Design the part that locks a ball launcher's height. It sits on top of a fixed post and grips a thinner post that slides out of it.

- Datum: the top end of the fixed post, on the posts' common axis.
- Fixed post: 32 mm outside, 28 mm bore, aluminium.
- Sliding post: 25 mm outside. It must hold 100 N along its axis when locked and run free after one turn of the lever.
- The hand lever turns an M6 bolt that lies crosswise, 21 mm in front of the axis and 12 mm above the datum. It pulls with about 1 kN; its washer bears 9 mm from the mid-plane.
- The sliding post's foot has a 27.7 mm collar, which must be stopped at the datum.
- In front, another tube begins 54.5 mm from the axis.
- Locked and released many times a week by untrained users; 2,000 a year.

One end must stay fixed while the other opens and closes, in a single piece. Glass-filled nylon is stiff enough to carry 1 kN and still lets the jaws flex.

The lower end is a 22 mm deep sleeve, bonded over the 32 mm post. The upper end is a slit ring, 24 mm high, with a 25.2 mm bore round the sliding post. Where the two bores meet, a ledge stops the 27.7 mm collar.

A cross cut, 2.5 mm high, separates the front of the jaws from the sleeve; without it the bonded sleeve would hold them open. With 1 kN in the bolt and a friction of 0.15, two jaws hold at least 2 x 0.15 x 1,000 = 300 N.

The ears are 7.5 mm thick, to take a pressed-in M6 brass thread on one side, and are cored between two webs so that they don't sink.

The model, in CadQuery:

```python
"""Height clamp."""

from math import radians, tan
import cadquery as cq

PIN_DRAFT = 0.6
SEAT_L = 7
WALL = 2.5
STOUT_WALL = 3
CLEAR = {2.2: 2.5, 2.9: 3.2, 3: 3.4, 3.5: 3.9, 3.9: 4.3, 4: 4.5, 5: 5.5, 6: 6.6}  # clearance hole of each screw
LOWER_POST = 32
UPPER_POST = 25
EAR_GAP = 3
CLAMP_SLEEVE, CLAMP_H, CLAMP_EAR_T, CLAMP_BOLT_X, CLAMP_BOLT_Z, CLAMP_INSERT_D = 22, 24, 7.5, 21, 12, 8
CLAMP_PLAY, CLAMP_CUT = 0.2, (2.5, 5)  # a cross cut frees the jaws from the bonded sleeve

CLAMP_EAR = EAR_GAP / 2 + CLAMP_EAR_T


def turned(profile):
    """A solid of revolution about z through (diameter, z)."""
    return cq.Workplane("XZ").polyline([(d / 2, z) for d, z in profile]).close().revolve()


def oblong(length, width, r):
    return cq.Sketch().rect(length, width).vertices().fillet(r)


lean = tan(radians(PIN_DRAFT))
out, sleeve, bore, jaw = CLAMP_EAR, LOWER_POST + 2 * STOUT_WALL, UPPER_POST + CLAMP_PLAY, CLAMP_CUT[1]
collar = UPPER_POST + 2 * STOUT_WALL + 0.5

clamp = turned([
    (0, -CLAMP_SLEEVE),
    (sleeve - 2 * CLAMP_SLEEVE * lean, -CLAMP_SLEEVE),
    (sleeve, 0),
    (sleeve - 2 * WALL * tan(radians(10)), WALL),
    (collar - 2 * WALL * lean, WALL),
    (collar - 2 * CLAMP_H * lean, CLAMP_H),
    (0, CLAMP_H),
])

ear_l = CLAMP_BOLT_X + 8
clamp = clamp.union(
    cq.Workplane(origin=(ear_l / 2, 0, jaw))
    .placeSketch(oblong(ear_l, 2 * (out + 0.04), 2))
    .extrude(CLAMP_H - jaw, taper=PIN_DRAFT)
)

for s in (-1, 1):  # the ears are cored between two webs that the washer bears on
    middle = s * (out - CLAMP_EAR_T / 2)
    clamp = clamp.cut(
        cq.Workplane(origin=(CLAMP_BOLT_X - 0.5, middle, CLAMP_H))
        .placeSketch(oblong(11, 2.6, 1))
        .extrude(-(CLAMP_H - jaw - WALL), taper=PIN_DRAFT)
    )

# the sockets of both posts
clamp = clamp.cut(turned([
    (0, -CLAMP_SLEEVE),
    (LOWER_POST + 0.15 + 2 * CLAMP_SLEEVE * lean, -CLAMP_SLEEVE),
    (LOWER_POST + 0.15, 0),
    (bore + 0.2, 0),
    (bore, jaw),
    (bore, jaw + SEAT_L),
    (bore + 0.3, CLAMP_H),
    (0, CLAMP_H),
]))

# the cross cut under the height clamp's jaws
low, high = CLAMP_CUT
cut_end = 2 * CLAMP_BOLT_X
spread = (cut_end - 1) * lean
clamp = clamp.cut(
    cq.Workplane("XZ")
    .polyline([(1, low), (cut_end, low - spread), (cut_end, high + spread), (1, high)])
    .close()
    .extrude(LOWER_POST, both=True)
)

# the gap between the ears
gap = EAR_GAP / 2 + 0.2
gap_low = gap - (CLAMP_H - jaw) * lean
clamp = clamp.cut(
    cq.Workplane("YZ")
    .polyline([(-gap_low, jaw), (gap_low, jaw), (gap, CLAMP_H), (-gap, CLAMP_H)])
    .close()
    .extrude(2 * CLAMP_BOLT_X)
)

# the clamp bolt and its insert
bolt = cq.Workplane("XZ", origin=(CLAMP_BOLT_X, 0, CLAMP_BOLT_Z))
clamp = clamp.cut(bolt.circle(CLEAR[6] / 2).extrude(2 * out, both=True))
clamp = clamp.cut(bolt.circle(CLAMP_INSERT_D / 2).extrude(-2 * out))

result = clamp
```
